Two upright rails under a toy car's deck must stay parallel and a fixed distance apart. This part does that, once at each end of the car. Sizes in mm, from the car's centre line.

- Rails: 2 thick, inner faces at ±37.5. Each has a mortise 10.2 wide and 2.2 high, directly under the deck.
- Deck: lies flat on the part's upper face and shares its bending. It has 1.8 holes at ±47 for M1.6 screws. The nuts, 3.2 across flats, sit below the part. Only the front part is screwed; the rear one is glued to the deck, and its holes stay empty.
- Notch: at the front the deck is cut away over the middle of the part, 10 wide and across the part's whole 25. Only a 13 wide strip of deck, 9.5 ahead of the part, crosses the car there.
- Load: a 20 N push on a wheel bends the joint at one rail with about 580 N mm.
- The wheels begin at ±67; stay clear of them.
- Salt water may drip on it.
- Two in each car, so 40,000 a year.

Shoulders do the main work here. The body is 75 mm long between them, so both rails come to rest at the right distance. It is 25 mm wide against a 10 mm tenon, which gives each rail 7.5 mm of shoulder on either side to stand square against.

The part is laser-cut from 2 mm plywood, which suits the 2.2 mm mortises and leaves room for glue. The tenons run on through the rails to 108 mm overall. That carries the 1.8 mm screw holes outside the rails, with 6.1 mm of wood beyond each hole. Corners of 3 mm radius lead the tenons in.

The middle of the plate is left whole. At the rear the glued deck helps it. At the front the deck is cut away over the middle, and the 13 mm strip ahead takes a fair share only if its face grain runs across the car, so the plate may have to take nearly the whole load alone. Its full 25 mm then sees 580 / 16.7 mm³ = 35 MPa, which birch plywood carries with its face grain along the plate, so it is cut from birch that way. Nothing has to pass through the middle, and even a 14 x 9 mm opening there would leave 16 mm of width and 580 / 10.7 mm³ = 54 MPa, too much for plywood. The outline is symmetrical and fits either way round.

The model, in CadQuery:

```python
"""Cross plate."""

import cadquery as cq

PLY = 2  # birch, with its face grain along x
SCREW_X = 47
DECK_SCREW_HOLE = 1.8
PLATE_W = 25
PLATE_L, TENON_W, TENON_R = 108, 10, 3
RAIL_X = 38.5
RAIL_IN = RAIL_X - PLY / 2

tenons = (
    cq.Workplane("XY")
    .rect(PLATE_L, TENON_W)
    .extrude(PLY)
    .edges("|Z")
    .fillet(TENON_R)
)

plate = (
    cq.Workplane("XY")
    .rect(2 * RAIL_IN, PLATE_W)
    .extrude(PLY)
    .union(tenons)
    .cut(
        cq.Workplane("XY")
        .pushPoints([(-SCREW_X, 0), (SCREW_X, 0)])
        .circle(DECK_SCREW_HOLE / 2)
        .extrude(PLY)
    )
)

result = plate
```
